A four-bar linkage folds the knee of a small walking robot. This is its tie, between a fixed pivot on the leg's servo and a point on the shin. The robots run indoors, dry, and 60 ties are needed a year.

- The pivots are parallel and 35.1 mm apart.
- At both ends it turns on a 2.99 mm acetal pin, without grease. Slack at the pivots is magnified up to 6.5 times at the foot, so keep it to about 0.05 mm.
- At both ends it sits in a slot 3.4 mm wide. The shin's pocket leaves a radius of 3.4 mm round the pin.
- It swings from 84° below level to 63° above.
- Between its ends it runs through a slot in the upper leg, 6.4 mm wide and closed at the bottom by a rubber ring. With the leg fully raised, the ring lies about 2.7 mm below the straight line between the pivots; with the leg fully folded, the slot's top lies about 4.6 mm above it.
- It carries up to 26 N, pulling or pushing.

A flat link in resin, printed lying down, is enough for 26 N. What matters is the pivots: both bores are printed small and reamed in one jig to 3.03 mm, which gives 0.04 mm of play on the pins and a true distance between them.

It is 3 mm thick, 0.2 mm clear of each side of its slots. The eyes have a radius of 3.1 mm, 0.3 mm inside the shin's pocket, and leave 1.6 mm of wall round the bore.

The bar is 3.8 mm high and bows 2 mm off the straight line. The load therefore bends it as well: 26 N / 11.4 mm² = 2.3 MPa of tension and 26 N × 2 mm / 7.2 mm³ = 7.2 MPa of bending, about 9.5 MPa together. The resin stands some 45 MPa. In push, a straight bar of this section would buckle only above about 100 N.

The tie is fitted with its bow upward. It then clears the ring by about 2.4 mm and the slot's top by 0.8 mm; with the bow down it would press almost 1 mm into the ring when the leg is fully raised.

The part in CadQuery (millimetres):

```python
"""Rod. Ties the shin to the nose of the servo mount."""

import math
import cadquery as cq

FEMUR = 46  # pitch axis to knee
NOSE_PIVOT = (14.5, 1)  # the rod's fixed pivot, ahead of and above the pitch axis
SHIN_CRANK = 13  # knee to the rod's pin in the shin
DROOP = 2  # the femur at pitch 0, where the shin is upright
ROD = math.dist(NOSE_PIVOT, (FEMUR * math.cos(math.radians(DROOP)), -FEMUR * math.sin(math.radians(DROOP)) - SHIN_CRANK))
LEAD_IN = 0.3
ROD_T, ROD_H, ROD_EYE_R, ROD_BOW = 3, 3.8, 3.1, 2
PIVOT_D = 3.03
PIVOT_PRINTED = PIVOT_D - 0.01  # as drawn; it prints 0.1 to 0.2 smaller, which the reamer takes

bow_r = ((ROD / 2) ** 2 + ROD_BOW**2) / (2 * ROD_BOW)
# half the rod's height, square to the bow at its ends
dx = ROD_H / 2 * (ROD / 2) / bow_r
dy = ROD_H / 2 * (bow_r - ROD_BOW) / bow_r
eyes = [(0, 0), (ROD, 0)]

rod = (
    cq.Workplane("XY", origin=(0, 0, -ROD_T / 2))
    .moveTo(-dx, dy)
    .threePointArc((ROD / 2, ROD_BOW + ROD_H / 2), (ROD + dx, dy))
    .lineTo(ROD - dx, -dy)
    .threePointArc((ROD / 2, ROD_BOW - ROD_H / 2), (dx, -dy))
    .close()
    .extrude(ROD_T)
    .pushPoints(eyes)
    .circle(ROD_EYE_R)
    .extrude(ROD_T)
)

# A hole into each eye, with a lead-in at its mouth.
rod = (
    rod.faces(">Z")
    .workplane(origin=(0, 0, 0))
    .pushPoints(eyes)
    .cskHole(PIVOT_PRINTED, PIVOT_PRINTED + 2 * LEAD_IN, 90)
)

result = rod
```
